Between a swinging aluminium arm and a fixed steel flange, this piece takes a steady 320 N along the pivot while the arm rocks through a few degrees at every engine pulse. It sits round a 24.9 mm steel journal; the arm's flat face runs from 29 to 41.7 mm across, the flange is 40 mm across, and up to 2.5 mm of length can be spared between them. It has to run dry from -40 to +120 °C, and 100,000 are needed a year.

The load is light but the rubbing never stops, and there is no grease. A plain polyamide ring keeps the aluminium off the steel. PA6 is cheap and moulds in one shot.

The outside is 40 mm, flush with the flange. The 25.4 mm bore leaves about 0.5 mm on the journal, so the ring is centred but free to turn. Against the arm it bears from 29 to 40 mm across: 320 / (π/4 × (40² − 29²)) = 0.54 MPa.

It is 1.5 mm thick, which uses little of the length. Both faces are flat and alike, so it cannot be fitted the wrong way round. The edge is too short to need draft, and the gate sits on the rim, off the rubbing faces. Wear at 120 °C has to be tested.

The part in FreeCAD (millimetres):

```python
"""Thrust washer."""

import FreeCAD as App
import Part
from FreeCAD import Vector

WASHER_D, WASHER_BORE, WASHER_T = 40, 25.4, 1.5

washer = Part.makeCylinder(WASHER_D / 2, WASHER_T).cut(
    Part.makeCylinder(WASHER_BORE / 2, WASHER_T)
)

result = washer
Part.show(result)
```
